Each side of a tote robot has a frame that draws its wheels 35 mm inward. This part ties them together. x runs from the tote's middle, y outward from the robot's middle, wheels out (mm).

On its top face, 23 above the floor, stand:
- rod saddles at x -70 and 133, y 291
- a small-wheel bracket at x -135, y 294
- the drive wheel's yoke at x 352, y 266.5
- the shift nut's block at x 265, y 153, with the nut's axis 20 above the face
- guide rollers on M8 screws at x -243 and 492, y 304
- a stiffening bar, 8 x 20, at y 273.6 from x -180 to 120.

Limits:
- Drawn in, it must clear the bed and its end plates at y 234, for x -234 to 234.
- The way in to the nut is open from x 234 to 293.
- The drive wheel fills y 280 outward, x 287 to 417.
- The part must stay 15 above the floor, its screws and nuts 10.

Loads: 1,050 N along y at the nut, 265 N upward at x -168. Left and right, 1,000 a year.

With 15 mm free below and the top face at 23, little height is left. I use a 5 mm plate, 18 mm above the floor. In S355 it bends a third as much as aluminium would.

The upward load gives 265 x 84 = 22 Nm at the window beside the nearest saddle. The stiffening bar takes nearly all of it, at 22,000 / (8 x 20² / 6) = 41 MPa.

The shift force acts along the plate, but 20 mm above its top face. A tongue 50 mm wide reaches in to the nut. The force bends it by 1,050 x 22.5 = 24 Nm, at 23,600 / (50 x 5² / 6) = 113 MPa.

In the plate's own plane, the moment between nut and yoke is at most 1,050 x 87 = 91 Nm. At the window there it has fallen to 1,050 x 52 = 55 Nm. The yoke stands on the 23 mm strip outside this window. If that strip took it all, it would bear 55,000 / (5 x 23² / 6) = 125 MPa. From the nut to the rods the 91 Nm stays. At the window from x 146 to 205, which leaves strips of 7.4 and 9 mm, it gives 91 MPa. S355 yields at 355.

The inner edge lies at y 269.6 from x -205 to 240, and so clears the bed by 0.6 mm when drawn in. The laser's edge is good to about 0.2, and the screws have 0.25 of play, so the plate can come 0.45 nearer, and the bar, which has its own screws' play as well, 0.5. With a gap of only 0.1, either could strike the bed. The bar stands flush with this edge, so its holes lie at y 273.6; it still clears the rod saddles by 1.4. Beside the drive wheel the outer edge steps back to 277.

The laser cuts outline and windows, and the holes are drilled in a jig. None is countersunk, so the plate turned over serves the other side.

The part in CadQuery (millimetres):

```python
"""Side beam. z = 0 is its underside, 18 above the floor."""

import cadquery as cq

SIDES = (-1, 1)
CLEAR = {3: 3.4, 4: 4.5, 5: 5.5, 6: 6.6, 8: 9}
BEAM_Y = 218
BEAM_T = 16
BEAM_OUT = BEAM_Y + BEAM_T
AXLE_X = 352
WHEEL_Y = 280
WHEEL_STROKE = 35
YOKE_Y = 260
YOKE_T = 13
SCREW_X = 265
NUT_BLOCK_T = 12
NUT_BLOCK_HALF = 24
NUT_SCREW_X = 18
WHEEL_NUT_Y = 147
SIDE_BEAM_T = 5
SIDE_BEAM_IN, SIDE_BEAM_OUT = BEAM_OUT + WHEEL_STROKE + 0.6, 310  # drawn in, plate and bar clear the bed by 0.6
ROD_X = (-70, 133)
SADDLE_Y = 291
SADDLE_PITCH = 14
RIB_T = 8
RIB_SCREW_X = (-170, -130, -88, -52, 30, 110)
BOGIE_Y = 286
BOGIE_T = 16
BOGIE_SCREW_X = (-148, -122)
ROLLER_X = (-243, 492)
ROLLER_Y = 304


def plate(points, thickness, r):
    """A polygonal plate with rounded corners; a third number is that corner's own radius."""
    body = cq.Workplane("XY").polyline([p[:2] for p in points]).close().extrude(thickness)
    for p in points:
        radius = p[2] if len(p) > 2 else r
        corner = cq.selectors.NearestToPointSelector((p[0], p[1], thickness / 2))
        body = body.edges(corner).fillet(radius)
    return body


def window(x0, x1, y0, y1, r=8):
    return (
        cq.Workplane("XY")
        .box(x1 - x0, y1 - y0, SIDE_BEAM_T, centered=False)
        .edges("|Z")
        .fillet(r)
        .translate((x0, y0, 0))
    )


YOKE_SCREW_X = 16
NUT_BLOCK_SCREWS = [(SCREW_X + s * NUT_SCREW_X, WHEEL_NUT_Y + NUT_BLOCK_T / 2) for s in SIDES]
SADDLE_SCREWS = [(x, SADDLE_Y + s * SADDLE_PITCH / 2) for x in ROD_X for s in SIDES]
BOGIE_SCREWS = [(x, BOGIE_Y + BOGIE_T / 2) for x in BOGIE_SCREW_X]
YOKE_SCREWS = [(AXLE_X + s * YOKE_SCREW_X, YOKE_Y + YOKE_T / 2) for s in SIDES]
RIB_SCREWS = [(x, SIDE_BEAM_IN + RIB_T / 2) for x in RIB_SCREW_X]

(near, far), inner, outer, neck = ROLLER_X, SIDE_BEAM_IN, SIDE_BEAM_OUT, WHEEL_Y - 3
x0, x1, tongue = SCREW_X - NUT_BLOCK_HALF - 1, SCREW_X + NUT_BLOCK_HALF + 1, WHEEL_NUT_Y - 1

part = plate(
    [
        (near - 14, ROLLER_Y + 12, 10),
        (near - 14, ROLLER_Y - 16, 10),
        (-205, inner),
        (x0, inner, 4),
        (x0, tongue, 3),
        (x1, tongue, 3),
        (x1, 232),
        (440, 232),
        (far + 14, ROLLER_Y - 14, 10),
        (far + 14, ROLLER_Y + 12, 10),
        (far - 16, ROLLER_Y + 12, 10),
        (432, neck),
        (282, neck),
        (276, outer),
        (-62, outer),
        (-72, BOGIE_Y + BOGIE_T),
        (-205, BOGIE_Y + BOGIE_T),
        (-215, ROLLER_Y + 12),
    ],
    SIDE_BEAM_T,
    8,
)

for a, b, y0, y1 in (
    (-54, 88, 279, 301),
    (97, 120, 279, 301),
    (146, 205, 277, 301),
    (215, 264, 278, 301),
    (-198, -158, 279, 294),
    (-112, -84, 279, 294),
    (392, 434, 242, 266),
    (300, 384, 240, 254),
):
    part = part.cut(window(a, b, y0, y1, 6))

for d, places in (
    (4, SADDLE_SCREWS + RIB_SCREWS + NUT_BLOCK_SCREWS),
    (5, BOGIE_SCREWS + YOKE_SCREWS),
    (8, [(x, ROLLER_Y) for x in ROLLER_X]),
):
    part = part.cut(cq.Workplane("XY").pushPoints(places).circle(CLEAR[d] / 2).extrude(SIDE_BEAM_T))

result = part
```
